The front wall of a shallow box lid carries the two hooks that keep the box shut, and 100 are needed a year. Positions are from the middle of its lower rim, seen from outside: hooks 1.5 mm thick turn 113 mm to either side and 10 mm up, each on a round-head 2.5 x 8 mm wood screw with a spring washer that takes up 0.5 mm and presses with 40 N; a finger pressing a hook's tip towards the wall with 30 N raises the pull on its screw to about 100 N. The body's rim below brings half of a 9 mm cable hole 67 mm to the left, the lid's top panel sits 25 mm up with a raised part starting 6.9 mm behind the face, and end pieces 14 mm thick, flush with the ends of a 340 mm length, present end grain 4.5 mm behind the face; no screw may reach the inside.

The hook and washer take 2 mm of the 8 mm screw, so 6 mm goes into the wood. A 6.5 mm wall hides the tip and still clears the top panel's raised part.

Of those 6 mm, 2.5 is point and 3.5 full thread. In oak, at 30 N/mm², that holds 30 x 2.5 x 3.5 = 262 N against the 100 N from a finger pressing on the hook's tip. The 1.8 mm pilots go right through, so drilling depth needs no setting; a jig places them.

The wall is sawn with its grain lengthwise. Routed rebates, 14 mm wide and 2 mm deep, seat the end pieces. At 25 mm high there is room for one brad at each end, halfway up, to help the glue on end grain.

A half-round notch of 9 mm diameter closes over the cable. Tinted varnish covers the outside.

The part in CadQuery (millimetres):

```python
"""Lid front."""

import cadquery as cq

LENGTH = 340
LID_H = 32
WALL_T, END_T = 6.5, 14
PANEL_T = 9
REBATE = 2  # depth of the rebates in walls and panels
LIP = PANEL_T - REBATE
LID_WALL_H = LID_H - LIP
END_X = (LENGTH - END_T) / 2
FRONT_NOTCH_D, FRONT_NOTCH_X = 9, -67
BRAD_PILOT_D = 1
EYE_X = 113
CATCH_PILOT_D = 1.8  # for the hook screws, right through the wall
HOOK_UP = 10  # pivot above the lower rim, straight over the screw eye on the body that the hook catches
HOOK_HOLES = [(s * EYE_X, HOOK_UP) for s in (-1, 1)]
BRAD_HOLES = [(s * END_X, LID_WALL_H / 2) for s in (-1, 1)]

# rebates for the ends
rebates = (
    cq.Workplane("XY", origin=(0, LID_WALL_H / 2, -WALL_T))
    .rarray(2 * END_X, 1, 2, 1)
    .rect(END_T, LID_WALL_H)
    .extrude(REBATE)
)

result = (
    cq.Workplane("XY", origin=(0, 0, -WALL_T))
    .box(LENGTH, LID_WALL_H, WALL_T, centered=(True, False, False))
    .cut(rebates)
    .faces(">Z")
    .workplane(origin=(0, 0, 0))
    .pushPoints([(FRONT_NOTCH_X, 0)])
    .circle(FRONT_NOTCH_D / 2)
    .cutBlind(-WALL_T)
    .faces(">Z")
    .workplane(origin=(0, 0, 0))
    .pushPoints(HOOK_HOLES)
    .hole(CATCH_PILOT_D)
    .faces(">Z")
    .workplane(origin=(0, 0, 0))
    .pushPoints(BRAD_HOLES)
    .hole(BRAD_PILOT_D)
)
```
